Where a painted aluminium mast rises out of a robot's tower, something must steady it against sway and close the gap round it. Rails lower down carry the mast's real loads. Datum: the mast's axis.

- Mast: 200 x 100 mm with 14 mm corners, sliding 740 mm at up to 100 mm/s, many times a shift.
- On the mast: a head of 198 x 98 mm. When the mast is fully lowered, its end lies 119 mm below the frame's top and the head stands in the opening.
- Below: a steel frame with an opening of 206 x 106 mm and M3 threads at (±111, ±35).
- Above: a plastic cover whose underside lies 12 mm over the frame. The cover is screwed down through this part and must not sag at the screws.
- The mast's true position varies a little from robot to robot.
- No grease, since the air is full of fan-blown dust. Up to 40 °C.
- Quantity: 200 a year.

A dry sliding face against paint points to acetal. At 200 a year the ring is milled from plate in two set-ups, with no mould.

The opening follows the mast with 1 mm of play all round, 202 x 102 mm. The rails then do the guiding, and the ring touches only when the mast sways. A tighter fit would fight the rails. The head, 1 mm smaller on each side, passes with 2 mm. Both inner edges have a 2 mm chamfer, so the mast's end can't catch on the way in and the paint isn't scraped.

The ring is 12 mm thick and fills the space between frame and cover, so the screws clamp through solid material. Outside it measures 236 x 136 mm, which leaves 17 mm of width for the screws.

The holes are 4.5 mm for M3 screws. That lets the ring shift by 0.75 mm each way, so it is centred on the actual mast before the screws are drawn tight.

The part in build123d (millimetres):

```python
"""Mast guide. Its holes are wide, so that it is centred on the mast before its screws are drawn tight."""

from build123d import *

UP = (0, 0, 1)
SIDES = (-1, 1)
CLEAR = {2.5: 2.9, 3: 3.4, 4: 4.5, 5: 5.5, 6: 6.6, 8: 9, 12: 13}


def mirrored(*points):
    """The points and their twins on the other side."""
    return [(side * p[0], *p[1:]) for p in points for side in SIDES]


def corners(x, y):
    return mirrored((x, -y), (x, y))


MAST_Y = 100
MAST_W = 200
MAST_D = 100
MAST_R = 14
GUIDE_T = 12
GUIDE_RIM = 18
GUIDE_PLAY = 1
GUIDE_SCREWS = [(x, MAST_Y + y) for x, y in corners(111, 35)]


def holes(d, points, way, depth):
    add([Solid.make_cylinder(d / 2, depth, Plane(p, z_dir=way)) for p in points], mode=Mode.SUBTRACT)


def outline(points, radius=0, plane=Plane.XY):
    """A closed outline; a point's third number is the radius of that corner."""
    with BuildSketch(mode=Mode.PRIVATE) as sketch:
        Polygon(*[p[:2] for p in points], align=None)
        for p in points:
            if r := (p[2] if len(p) > 2 else radius):
                fillet(sketch.vertices().sort_by_distance((*p[:2], 0))[0], r)
    face = sketch.sketch.face()
    return plane * (face if face.normal_at().Z > 0 else -face)


def rounded(x0, x1, y0, y1, radius, plane=Plane.XY):
    return outline([(x0, y0), (x1, y0), (x1, y1), (x0, y1)], radius, plane)


def mast_outline(play, y=MAST_Y, z=0):
    return rounded(-MAST_W / 2 - play, MAST_W / 2 + play, y - MAST_D / 2 - play, y + MAST_D / 2 + play, MAST_R + play, Plane.XY.offset(z))


with BuildPart() as guide:
    extrude(rounded(-MAST_W / 2 - GUIDE_RIM, MAST_W / 2 + GUIDE_RIM, -MAST_D / 2 - GUIDE_RIM, MAST_D / 2 + GUIDE_RIM, MAST_R), GUIDE_T)
    extrude(mast_outline(GUIDE_PLAY, 0), GUIDE_T, mode=Mode.SUBTRACT)
    chamfer([e for f in guide.faces().filter_by(Axis.Z) for e in f.inner_wires()[0].edges()], 2)
    holes(CLEAR[4], [(x, y - MAST_Y, 0) for x, y in GUIDE_SCREWS], UP, GUIDE_T)

result = guide.part
```
